The lower bearing of a hand-turned welding gun must carry force but no current, which has its own spring contacts. The gun's copper journal is 27.94 mm across, with a 50 mm collar below it. Heights are from the housing's underside. The collar's top is at 10 mm; the housing has a 50.5 mm recess up to 12.1 mm and a 32 mm bore above, where the first contact begins at 28 mm. A second bearing is centred at 87 mm. Welding pushes the gun up with 2.5 kN, 55 mm off its axis, so 138 N m tilt it. It turns slowly and unlubricated, near a water-cooled joint. One per machine, 40 a year.

The bearing has to insulate, slide dry and take both thrust and tilt. Phenolic laminate does all of this and is turned from rod.

A 50 mm flange, 2 mm thick, lies in the recess between collar and housing and leaves 0.1 mm of play. The 2.5 kN thrust presses it with about 2.3 MPa. A neck above it fills the bore up to 28 mm, where the contact begins.

The tilt gives a side load of 138 N m / 67 mm = 2.1 kN. Over 28 mm of diameter and about 17 mm of length that is 4.4 MPa, which the laminate bears at hand speed.

The neck is 32.06 mm across, a press fit of 0.06 mm. The bore closes by about as much when the bush goes in, so it is turned to 28.12 mm and ends at 28.06, with 0.12 mm of play on the journal. A 0.8 mm chamfer at the foot keeps the bore's edge off the corner between journal and collar.

The part in CadQuery (millimetres):

```python
"""Thrust bush."""

import cadquery as cq

BUSH_PRESS = 0.06  # a phenolic bush's interference; its bore is turned larger by as much, as it closes when pressed in
JOURNAL_D = 28
COLLAR_D = 50
COLLAR_T = 10
THRUST_T = 2
SWIVEL_BORE = 32
LOWER_BUSH_TOP = 28

THRUST_Z = COLLAR_T + 0.1

seat, bore = SWIVEL_BORE + BUSH_PRESS, JOURNAL_D + 0.06 + BUSH_PRESS
bush = (
    cq.Workplane("XY", origin=(0, 0, THRUST_Z))
    .circle(COLLAR_D / 2)
    .extrude(THRUST_T)
    .faces(">Z")
    .workplane()
    .circle(seat / 2)
    .extrude(LOWER_BUSH_TOP - THRUST_Z - THRUST_T)
    .faces(">Z")
    .workplane()
    .hole(bore)
    .faces("<Z")
    .edges(cq.selectors.RadiusNthSelector(0))
    .chamfer(0.8)
    .faces(">Z")
    .edges(cq.selectors.RadiusNthSelector(1))
    .chamfer(0.3)
)

result = bush
```
